14,400 a year are needed of the part that carries a disposable tip under each channel of a 96-channel pipetting head, at 9 mm pitch. From the lower face of the cylinder block, where an O-ring 3.5 x 1 mm in a recess 5.8 mm wide and 0.75 mm deep must be closed, a clamping plate takes the first 5 mm and a stripper with 5.9 mm holes the next 5 mm; the tip's top comes at 11 mm, and the tip must be engaged for 7 mm. Its bore is 5.2 mm at the top and narrows by 0.07 mm per mm, it may stand 0.8 mm off centre, and seating takes up to 9.3 N, or 13.5 N if the drive stalls; an O-ring 3 x 1 mm seals it and must be replaceable from below, in a laboratory that wipes with 70 % ethanol.

The length is 11 + 7 = 18 mm. Above a nose of 1 mm, 9 mm of cone with the tip's own taper widen from 4.77 to 5.40 mm. At the tip's top it measures 4.77 + 6 x 0.07 = 5.19 mm against a bore of 5.2 mm, so the ring alone grips the tip there. A cone 0.05 mm thicker all along would measure 5.24 mm, 0.04 mm over the bore, and the tip would wedge on metal before it is home. To stretch its polypropylene collar, 7 mm outside, by that 0.04 mm takes a pressure of 1300 x 0.04 / 5.2 / 3.86 = 2.6 MPa (3.86 allows for the collar's wall). On 74 mm2 of cone, with friction of 0.2 and 0.035 for the taper, that makes 2.6 x 74 x 0.235 = 45 N, against 9.3 N, or 13.5 N in a stall. The tip would therefore stop at about 6.5 mm, 0.5 mm short of the 7 mm it needs.

The ring's groove is 3.25 mm in diameter and starts 1.8 mm from the end, where a worn ring can be picked out from below. The tip's bore is 4.88 mm there, which leaves 0.82 mm for the 1 mm cord.

The nose narrows to 3.5 mm, so it still enters a tip that is (5.2 - 3.5) / 2 = 0.85 mm off.

At the top, a flange of 6.8 x 1.5 mm covers the 5.8 mm recess with 0.5 mm to spare all round, and gives the plate an edge to clamp.

Stainless 303 turns well and withstands ethanol. Cone, groove and flange are cut in one chucking, so they share an axis. The 1.6 mm air bore leaves 0.8 mm of wall under the groove.

CAD program (build123d, mm):

```python
"""Nozzle."""

from build123d import *

TIP_TAPER = 0.07
TIP_SEAT = 7
BLOCK_Z = 281
STACK_T = 5
STRIPPER_Z = BLOCK_Z - 2 * STACK_T
TIP_Z = STRIPPER_Z - 1
CONE_D, CONE_L, NOZZLE_BORE, FLANGE_D, FLANGE_T = 4.7, 10, 1.6, 6.8, 1.5  # the cone just clears the bore of a tip that is home
NOSE_D, NOSE_L = 3.5, 1  # the nose finds a tip that stands 0.8 off
GROOVE_D, GROOVE_ZS = 3.25, (1.8, 3.1)  # from the nozzle's end; its ring seals and grips the tip, squeezed 15%
NOZZLE_L, SHANK_D = BLOCK_Z - TIP_Z + TIP_SEAT, CONE_D + TIP_TAPER * CONE_L


def turned(*profile):
    """A profile of (diameter, z), revolved about z."""
    with BuildSketch(Plane.XZ) as half:
        Polygon(*[(d / 2, z) for d, z in profile], align=None)
    revolve(half.sketch.faces(), Axis.Z)


cone = lambda z: (CONE_D + TIP_TAPER * z, z - NOZZLE_L)
groove = [cone(GROOVE_ZS[0]), *[(GROOVE_D, z - NOZZLE_L) for z in GROOVE_ZS], cone(GROOVE_ZS[1])]
with BuildPart() as nozzle:
    turned((NOZZLE_BORE, 0), (NOZZLE_BORE, -NOZZLE_L), (NOSE_D, -NOZZLE_L), cone(NOSE_L), *groove, cone(CONE_L),
           (SHANK_D, -FLANGE_T), (FLANGE_D, -FLANGE_T), (FLANGE_D, 0))

result = nozzle.part
```
